- Base of a 187×103×25 mm tape cassette, facing the recorder.
- Datum: x from the middle, y from the rear, z from the underside.
- Recorder, from below: spindles (±45,47.5); 6.35 mm brake hole (0,19); lamp opening, about 11 mm (0,78); 4 mm locating hole (-82.5,89) and slot (82.5,89).
- Recorder, at the front: capstan and loading guides need the floor open at x -78.5 to -49, -22 to 8 and 37 to 51.5, back to the reel walls or, in the middle, to y 85, but no farther than slants from (-78.5,96) to (-64.5,85) and from (0,85) to (8,94); door opener at x 72 to 76.5, back to y 90; wrong-way key in a groove 4 mm wide and 1.7 mm high, from the lamp forward.
- Recorder, at both sides: the lamp's light leaves at y 87.5, z 12.5.
- Upper shell: meets it at z 12.5, but at z 21.7 from y 75.5 forward; 4.7 mm spigots and 2.9 mm screws at (0,68), (±86,12), (±88,72.5). Shrinkage may shift the outer ones 0.3 mm. Its door lugs, 1.5 by 7 mm, hang to z 16.5 at (90.45,82.3) and (-87.05,82.3); its latch stops hang to z 2 at x 80 to 84, y 82.5 and 96.
- Door spring: outside the left wall, beyond x -87.8.
- Reels: 89 mm flanges; rings of 36.6 mm bore rest on the floor.
- Tape guides: 4 mm bores at (-83,97.7), (55,97.7); 3 mm bore at (59.5,93.3); 2.5 mm pin at (-78,82.5), against which a 0.2 mm flap presses the tape.
- Brake: pawls of 3.5 mm bore at (±18,6.5); lever axle 2.6 mm at y 11.5, z 3.
- Latch axle: 3 mm at x 86.8, z 20. The latch's 4 mm button and tooth pass the right wall at y 82.5 and 96, z 4 to 8; its 3.2 mm spring seats at (78.5,93), z 14.
- A breakable recording guard, rear left.
- 10 million a year.

Nearly everything enters from above or below, so this is one HIPS injection moulding that opens vertically, with tall faces drafted 0.6 degree. Slides at the sides form only the side openings.

Walls are 1.5 mm, and 0.9 mm round the reels. A 0.8 mm high cone round each spindle hole enters the reel's ring and centres it within 0.4 mm.

The middle screw hole and its socket are round and locate the upper shell. The outer four are slots pointing at it, with 0.3 mm each way for shrinkage. Heads sit in counterbores 9 mm deep.

Posts of 3.7 and 2.7 mm take the guides with 0.3 mm of play. The pin's hole is 0.03 mm undersize, for a press fit. The lever's axle drops into two pockets and the latch's into open notches, so neither needs a fastener. The recording guard is a tab between two 1.2 mm slots, before a pocket reaching 5.5 mm in.

The model, in FreeCAD:

```python
"""Lower shell."""

import math

import FreeCAD as App
import Part
from FreeCAD import Vector

WIDTH, DEPTH, HEIGHT, CORNER_R, EDGE_BREAK = 187, 103, 25, 5.5, 0.4
SIDE = WIDTH / 2
STEP_Y = 75.5
NOSE_X = 91.5
WALL, RIB, INSIDE_R, DRAFT = 1.5, 1.2, 0.5, 0.6
PLAY, FIT = 0.3, 0.1  # room for what moves, and for what is only located
SLOPE = math.tan(math.radians(DRAFT))
SEAM, DECK, CEILING = HEIGHT / 2, 21.7, HEIGHT - WALL  # the shells meet at SEAM behind the step, at DECK before it
FRONT, LEFT_X = 100.1, -87.8  # the front wall, and the wall beside the door spring
BRIDGES, BRIDGE_Y = ((-49, -22), (8, 37)), 99.5  # the tape passes before them
SILL_Y = 101.1
SILL_Z = 4.8
OPENER_X, OPENER_W, OPENER_Y = 76.5, 4.5, 90  # IEC 60774 slot for the door opener; estimated
LAMP, LAMP_D, BEAM_SLOPE, BEAM_W = (0, 78), 11, math.tan(math.radians(6)), 3.5  # IEC 60774 end sensor; estimated
DATUM, DATUM_D, DATUM_SLOT, DATUM_DEPTH = (82.5, 89), 4, 5, 4  # IEC 60774 blind hole and slot for the locating pins; estimated
GROOVE_W, GROOVE_H = 4, 1.7  # IEC 60774 guide groove, which passes the recorder's wrong-way key; estimated
TAB_X, TAB_W, TAB_DEPTH, TAB_H, TAB_SLOT = -80, 12, 5.5, 9, 1.2  # IEC 60774 record tab; estimated
REAR_SCREW, FRONT_SCREW, MIDDLE_SCREW = (86, 12), (88, 72.5), (0, 68)
SCREWS = [MIDDLE_SCREW, *[(side * x, y) for x, y in (REAR_SCREW, FRONT_SCREW) for side in (-1, 1)]]
SCREW_D = 2.9
HEAD_D = 5.5
SCREW_SEAT = 9
BOSS_D = 6.2
SPIGOT_D = 4.7
SPIGOT_H = 1
SCREW_FLOAT = 0.3  # each way along the outer screws' slots, since the two shells shrink differently
REEL_X = 45
REEL_Y = 47.5
FLANGE_R = 44.5
TAKEUP = (REEL_X, REEL_Y)
REELS = [(-REEL_X, REEL_Y), TAKEUP]
SPINDLE_HOLE_R = 16
COLLAR_H, CONE_H, RING_R, REEL_GAP, REEL_WALL, GUARD_ANGLES = 2.9, 0.8, 19.5, 1.2, 0.9, (-55, -25)
REEL_FLOAT = 0.4
OUTLINE = [
    (-SIDE, 0), (SIDE, 0), (SIDE, STEP_Y), (NOSE_X, STEP_Y), (NOSE_X, FRONT),
    (LEFT_X, FRONT), (LEFT_X, STEP_Y + NOSE_X + LEFT_X), (-NOSE_X, STEP_Y), (-SIDE, STEP_Y)]
CUTOUTS = [
    [(BRIDGES[1][1], DEPTH), (BRIDGES[1][1], REEL_Y), (51.5, REEL_Y), (51.5, DEPTH)],
    [(BRIDGES[0][1], DEPTH), (BRIDGES[0][1], 85), (0, 85), (BRIDGES[1][0], 94), (BRIDGES[1][0], DEPTH)],
    [(-78.5, DEPTH), (-78.5, 96), (-64.5, 85), (BRIDGES[0][0], REEL_Y), (BRIDGES[0][0], DEPTH)],
    [(OPENER_X - OPENER_W, DEPTH), (OPENER_X - OPENER_W, OPENER_Y), (OPENER_X, OPENER_Y), (OPENER_X, DEPTH)]]
TAPE_T = 0.1  # allowed for the tape between pin and pressure flap
SLEEVES, ROLLER, PIN = ((-83, 97.7), (55, 97.7)), (59.5, 93.3), (-78, 82.5)  # the tape wraps each, from full reel to empty
GUIDE_D = 5
SLEEVE_BORE = 4
ROLLER_BORE = 3
GUIDE_POST_TOP = 18.5
GUIDE_POSTS = [(SLEEVES, SLEEVE_BORE - PLAY), ([ROLLER], ROLLER_BORE - PLAY)]
PIN_D = 2.5
PIN_Z = 0.8
PIN_SEAT_TOP = 4.5
PIN_PRESS = 0.03
FLAP_T = 0.2
FLAP_TURN, FLAP_RIB, FLAP_PRESS = 25, (7, 12), 0.4  # about the pin, along the tape, and into it
FLAP_PLACE = (App.Placement(Vector(*PIN), App.Rotation(Vector(0, 0, 1), FLAP_TURN))
              * App.Placement(Vector(PIN_D / 2 + TAPE_T - FLAP_PRESS, 0, 0), App.Rotation()))
PIVOT_Y = 82.3
EAR_R = 5
PIVOT_Z = HEIGHT - EAR_R
PIVOT_D = 3
EYES = (NOSE_X - PLAY - WALL / 2, LEFT_X + WALL / 2)
EYE_W = 7
LATCH_X = 86.8
LATCH_Y0 = 80
LATCH_Z = 4
LATCH_T = 1.6
LATCH_SWING = math.radians(8)
KEY = 4
KEY_DIP = 1.2
BUTTON_Y = 82.5
TOOTH_Y = 96
COIL_Y = 93
COIL_Z = 14
COIL_SEAT = 78.5
COIL_D = 3.2
PILLAR_Y = LATCH_Y0 - PLAY - RIB
STOP_W = 4
KERB_W = 2.5
KERB_TOP = 3.5
STOP_X = (LATCH_X - LATCH_T / 2 * math.cos(LATCH_SWING) - (PIVOT_Z - LATCH_Z) * math.sin(LATCH_SWING)
          + (CEILING - LATCH_Z) * SLOPE)
PORTS = [  # openings in the side walls: side, y, z, width, height
    *[(side, LAMP[1] + (NOSE_X - WALL) * BEAM_SLOPE, SEAM, BEAM_W, BEAM_W) for side in (-1, 1)],
    *[(1, y, LATCH_Z + (KEY - KEY_DIP) / 2, KEY + 2 * PLAY, KEY + KEY_DIP + 2 * PLAY) for y in (BUTTON_Y, TOOTH_Y)]]
RELEASE, RELEASE_D = (0, 19), 6.35  # IEC 60774 hole for the recorder's brake pin
LEVER_Y = 11.5
LEVER_Z = 3
LEVER_W = 8
AXLE_D = 2.6
PAWL = (18, 6.5)
PAWL_Z = 2.3
POST_D = 3.2
POST_TOP = 13.5
PAWL_POSTS = [(-PAWL[0], PAWL[1]), PAWL]
CHEEK_X, CHEEK_TOP = LEVER_W / 2 + PLAY + WALL / 2, 2 * LEVER_Z - WALL


def outline(points, z, inset):
    """A counter-clockwise polygon at height z, its sides moved in by inset and its corners kept sharp."""
    corners = []
    for i, point in enumerate(points):
        at = Vector(*point)
        before = (at - Vector(*points[i - 1])).normalize()
        after = (Vector(*points[(i + 1) % len(points)]) - at).normalize()
        shift = inset / (1 + before.dot(after))
        corners.append(Vector(at.x - (before.y + after.y) * shift, at.y + (before.x + after.x) * shift, z))
    return corners


def round_rear(corners, r):
    """The wire through the shell's corners, the two at the rear rounded."""
    left, right = corners[:2]
    along, up, bevel = Vector(r, 0, 0), Vector(0, r, 0), r * (1 - math.sqrt(0.5))
    rear = [
        Part.Arc(left + up, left + Vector(bevel, bevel, 0), left + along),
        Part.LineSegment(left + along, right - along),
        Part.Arc(right - along, right + Vector(-bevel, bevel, 0), right + up)]
    rest = Part.makePolygon([right + up, *corners[2:], left + up])
    return Part.Wire([curve.toShape() for curve in rear] + rest.Edges)


def polygon_face(corners):
    return Part.Face(Part.makePolygon([*corners, corners[0]]))


def prism(points, z0, z1, slope=SLOPE):
    """A polygon raised from z0 to z1, narrowing by the mould's draft."""
    start, end = outline(points, z0, 0), outline(points, z1, abs(z1 - z0) * slope)
    sides = [[start[i - 1], start[i], end[i], end[i - 1]] for i in range(len(points))]
    return Part.Solid(Part.Shell([polygon_face(corners) for corners in (start, end, *sides)]))


def box(x0, x1, y0, y1, z0, z1, slope=SLOPE):
    """A drafted block between its four edges."""
    (x0, x1), (y0, y1) = sorted((x0, x1)), sorted((y0, y1))
    return prism([(x0, y0), (x1, y0), (x1, y1), (x0, y1)], z0, z1, slope)


def disc(at, d, z0, z1, slope=SLOPE):
    """A drafted round, of diameter d at z0."""
    (low, r_low), (high, r_high) = sorted([(z0, d / 2), (z1, d / 2 - abs(z1 - z0) * slope)])
    if slope == 0:
        return Part.makeCylinder(r_low, high - low, Vector(*at, low))
    return Part.makeCone(r_low, r_high, high - low, Vector(*at, low))


def discs(places, d, z0, z1, slope=SLOPE):
    return [disc(at, d, z0, z1, slope) for at in places]


def slot(a, b, width, z):
    """A round-ended outline from a to b at height z."""
    a, b = Vector(a[0], a[1], z), Vector(b[0], b[1], z)
    along = (b - a).normalize() * (width / 2)
    across = Vector(-along.y, along.x, 0)
    curves = [
        Part.LineSegment(a - across, b - across),
        Part.Arc(b - across, b + along, b + across),
        Part.LineSegment(b + across, a + across),
        Part.Arc(a + across, a - along, a - across)]
    return Part.Wire([curve.toShape() for curve in curves])


def bar(a, b, width, z0, z1, slope=SLOPE):
    """A drafted, round-ended bar from a to b."""
    narrowing = 2 * abs(z1 - z0) * slope
    return Part.makeLoft([slot(a, b, width, z0), slot(a, b, width - narrowing, z1)], True, True)


def datums(wall, z0, z1):
    """The locating hole and slot."""
    (x, y), half = DATUM, (DATUM_SLOT - DATUM_D) / 2
    return [
        disc((-x, y), DATUM_D + 2 * wall, z0, z1),
        bar((x - half, y), (x + half, y), DATUM_D + 2 * wall, z0, z1)]


def boss_ties(web, z0, z1):
    """The right-hand screw bosses' ties to the walls, and a guard behind the reel."""
    (x, y), centre, guard = REAR_SCREW, Vector(*TAKEUP), FLANGE_R + REEL_GAP
    rays = [math.radians(a) for a in GUARD_ANGLES]
    sector = [TAKEUP, *[(REEL_X + DEPTH * math.cos(a), REEL_Y + DEPTH * math.sin(a)) for a in rays]]
    ring = disc(TAKEUP, 2 * (guard + RIB), z0, z1).cut(disc(TAKEUP, 2 * guard, z0, z1, -SLOPE))
    return ring.common(prism(sector, z0, z1)).fuse([
        bar(REAR_SCREW, centre + (Vector(x, y) - centre).normalize() * (guard + RIB), RIB, z0, z1),
        box(x - RIB / 2, x + RIB / 2, WALL / 2, y, z0, z1),
        box(x, SIDE - WALL / 2, y - RIB / 2, y + RIB / 2, z0, z1),
        box(FRONT_SCREW[0], SIDE - WALL / 2, FRONT_SCREW[1] - web, STEP_Y - WALL / 2, z0, z1)])


def screw_slots(d, z0, z1, slope=SLOPE):
    """Round at the middle screw, which locates the shells; at the outer four, slots that point at it."""
    slots = [disc(MIDDLE_SCREW, d, z0, z1, slope)]
    for screw in SCREWS[1:]:
        at = Vector(*screw)
        way = (at - Vector(*MIDDLE_SCREW)).normalize() * SCREW_FLOAT
        slots.append(bar(at - way, at + way, d, z0, z1, slope))
    return slots


def bottom_edges(shape):
    """The edges of the lowest face."""
    return min(shape.Faces, key=lambda face: face.CenterOfMass.z).Edges


# The outside
ends = []
for z in (DECK, 0):
    inset = (DECK - z) * SLOPE
    ends.append(round_rear(outline(OUTLINE, z, inset), CORNER_R - inset))
shell = Part.makeLoft(ends, True, True)
shell = shell.cut([prism(cutout, DECK, 0, -SLOPE) for cutout in CUTOUTS])
shell = shell.fuse(discs(REELS, 2 * (FLANGE_R + REEL_GAP + REEL_WALL), DECK, 0))
shell = shell.fuse([box(x0, x1, BRIDGE_Y, SILL_Y, DECK, 0) for x0, x1 in BRIDGES]).removeSplitter()
shell = shell.makeChamfer(EDGE_BREAK, bottom_edges(shell))

# The inside; the wall is thinner round the reels
plan = Part.Face(round_rear(outline(OUTLINE, 0, 0), CORNER_R)).extrude(Vector(0, 0, DECK))
plan = plan.cut([prism(cutout, 0, DECK, 0) for cutout in CUTOUTS])
plan = plan.fuse(discs(REELS, 2 * (FLANGE_R + REEL_GAP + WALL), 0, DECK, 0)).removeSplitter()
rim = max(plan.Faces, key=lambda face: face.CenterOfMass.z).OuterWire
mouth = rim.makeOffset2D(-WALL).Wires[0]
floor = rim.makeOffset2D(-WALL - (DECK - WALL) * SLOPE).Wires[0].translated(Vector(0, 0, WALL - DECK))
cavity = Part.makeLoft([mouth, floor], True, True)
cavity = cavity.makeFillet(INSIDE_R, bottom_edges(cavity))
shell = shell.cut(cavity)

(left, y), (right, _) = SLEEVES
shell = shell.cut([
    box(-SIDE, left + GUIDE_D + WALL, y - GUIDE_D / 2, DEPTH, DECK, WALL),  # the tape's way out
    box(right - GUIDE_D, right + GUIDE_D, y - GUIDE_D / 2, DEPTH, DECK, WALL)])  # and in
shell = shell.cut([box(x0 - WALL, x1 + WALL, BRIDGE_Y, DEPTH, DECK, SILL_Z) for x0, x1 in BRIDGES])
shell = shell.cut(box(-WIDTH, WIDTH, -DEPTH, STEP_Y + PLAY, DECK, SEAM))

# Screw bosses, counterbored from below, with sockets for the upper shell
ties = boss_ties(BOSS_D / 2, WALL, SEAM)
shell = shell.fuse([ties, ties.mirror(Vector(0, 0, 0), Vector(1, 0, 0))])
shell = shell.fuse(screw_slots(HEAD_D + 2 * RIB, WALL, SEAM))
shell = shell.cut(screw_slots(HEAD_D + PLAY + FIT, 0, SCREW_SEAT))
for d, depth in ((SCREW_D + PLAY, SEAM - SCREW_SEAT), (SPIGOT_D + 2 * FIT, SPIGOT_H + FIT)):
    shell = shell.cut(screw_slots(d, SEAM, SEAM - depth, 0))

# The record tab hangs between two slots before its pocket, to be broken off
shell = shell.fuse(box(TAB_X - RIB, TAB_X + TAB_W + RIB, WALL / 2, TAB_DEPTH + RIB, WALL, TAB_H + RIB))
shell = shell.cut(prism([
    (TAB_X, -WALL), (TAB_X + TAB_SLOT, -WALL), (TAB_X + TAB_SLOT, RIB), (TAB_X + TAB_W - TAB_SLOT, RIB),
    (TAB_X + TAB_W - TAB_SLOT, -WALL), (TAB_X + TAB_W, -WALL), (TAB_X + TAB_W, TAB_DEPTH), (TAB_X, TAB_DEPTH)],
    0, TAB_H))

# Spindle holes with their collars, whose cones centre the reels at rest; brake hole, notched lamp tube, guide groove
shell = shell.fuse(discs(REELS, 2 * (RING_R - RIB - REEL_FLOAT), WALL, WALL + CONE_H, 1))
shell = shell.fuse(discs(REELS, 2 * (SPINDLE_HOLE_R + RIB), 0, COLLAR_H, 0))
shell = shell.cut(discs(REELS, 2 * SPINDLE_HOLE_R, 0, COLLAR_H, 0))
shell = shell.cut(disc(RELEASE, RELEASE_D, 0, COLLAR_H, 0))
shell = shell.fuse(disc(LAMP, LAMP_D + 2 * RIB + PLAY, WALL, DECK))
shell = shell.cut(disc(LAMP, LAMP_D + PLAY, DECK, 0))
for x in (-LAMP_D, LAMP_D):
    shell = shell.cut(bar(LAMP, (x, LAMP[1] + LAMP_D * BEAM_SLOPE), BEAM_W, DECK, SEAM - BEAM_W / 2))
shell = shell.cut(box(-GROOVE_W / 2, GROOVE_W / 2, LAMP[1], FRONT, 0, GROOVE_H))

# Blind sockets for the locating pins, tied to the nearest walls, with lead-ins
shell = shell.fuse(datums(RIB, WALL, SILL_Z))
for x0, x1 in ((LEFT_X + WALL / 2, -DATUM[0]), (OPENER_X + WALL / 2, DATUM[0])):
    shell = shell.fuse(box(x0, x1, DATUM[1] - DATUM_D / 2, DATUM[1] + DATUM_D / 2, WALL, SILL_Z))
shell = shell.cut(datums(0, 0, DATUM_DEPTH)).removeSplitter()
lead_ins = []
for edge in shell.Edges:
    at = edge.CenterOfMass
    if abs(at.z) < 1e-4 and math.hypot(abs(at.x) - DATUM[0], at.y - DATUM[1]) < DATUM_D:
        lead_ins.append(edge)
shell = shell.makeChamfer(EDGE_BREAK, lead_ins)

# Seat for the supply pin, posts for sleeves, roller and pawls
shell = shell.fuse(disc(PIN, PIN_D + 2 * RIB, WALL, PIN_SEAT_TOP))
shell = shell.cut(disc(PIN, PIN_D - PIN_PRESS, PIN_SEAT_TOP, PIN_Z, 0))
shell = shell.fuse(discs(PAWL_POSTS, POST_D + RIB, 0, PAWL_Z, 0))
for places, d, top in (*[(*posts, GUIDE_POST_TOP) for posts in GUIDE_POSTS], (PAWL_POSTS, POST_D, POST_TOP)):
    shell = shell.fuse(discs(places, d, WALL, top))

# Cheeks with pockets for the release lever's axle
cheeks, pocket, gap = [
    Part.makeBox(width, depth, CHEEK_TOP, Vector(-width / 2, LEVER_Y - depth / 2, 0))
    for width, depth in (
        (2 * CHEEK_X + WALL + 2 * RIB, AXLE_D + PLAY + 2 * RIB),
        (2 * CHEEK_X + WALL, AXLE_D + PLAY),
        (2 * CHEEK_X - WALL, LEVER_Y))]
shell = shell.fuse(cheeks.cut([pocket, gap]))

# Rib and end stop for the pressure flap, which stands on the left socket; kerbs of the latch's stops, its pillar, seat of its spring
for y in (BUTTON_Y, TOOTH_Y):
    shell = shell.fuse(box(STOP_X - STOP_W - KERB_W, STOP_X - STOP_W, y - KEY / 2, y + KEY / 2, 0, KERB_TOP, 0))
flap_rib = [
    (FLAP_T, FLAP_RIB[0]), (FLAP_T + WALL, FLAP_RIB[0]), (FLAP_T + WALL, FLAP_RIB[1] + RIB),
    (-PLAY, FLAP_RIB[1] + RIB), (-PLAY, FLAP_RIB[1]), (FLAP_T, FLAP_RIB[1])]
shell = shell.fuse(prism([FLAP_PLACE.multVec(Vector(x, y, 0)) for x, y in flap_rib], WALL, DECK))
shell = shell.fuse(box(LATCH_X - PIVOT_D - PLAY, NOSE_X - WALL / 2, PILLAR_Y - PLAY, PILLAR_Y + RIB, WALL, DECK))
shell = shell.fuse(box(OPENER_X + WALL / 2, COIL_SEAT + RIB, COIL_Y - COIL_D, FRONT - WALL / 2, WALL, DECK))
shell = shell.cut(box(
    COIL_SEAT - FIT, LATCH_X, COIL_Y - (COIL_D + PLAY) / 2, COIL_Y + (COIL_D + PLAY) / 2, DECK, COIL_Z - COIL_D / 2))

# Notches for the top's lugs and the latch's axle, openings in the sides
for x, outer in zip(EYES, (SIDE, -SIDE)):
    shell = shell.cut(box(
        x - math.copysign(WALL / 2 + PLAY, x), outer, PIVOT_Y - EYE_W / 2 - FIT, PIVOT_Y + EYE_W / 2 + FIT,
        DECK, PIVOT_Z - EYE_W / 2 - FIT))
r = (PIVOT_D + PLAY) / 2
near, far = Vector(LATCH_X - r, STEP_Y, PIVOT_Z), Vector(LATCH_X + r, STEP_Y, PIVOT_Z)
rise = Vector(0, 0, HEIGHT - PIVOT_Z)
notch = Part.Wire([
    Part.Arc(near, Vector(LATCH_X, STEP_Y, PIVOT_Z - r), far).toShape(),
    *Part.makePolygon([far, far + rise, near + rise, near]).Edges])
shell = shell.cut(Part.Face(notch).extrude(Vector(0, DEPTH - STEP_Y, 0)))
for side, y, z, width, height in PORTS:
    length = 2 * (SIDE + LEFT_X + WALL + PLAY)
    shell = shell.cut(Part.makeBox(
        length, width, height, Vector(side * SIDE - length / 2, y - width / 2, z - height / 2)))

result = shell.removeSplitter()
Part.show(result)
```
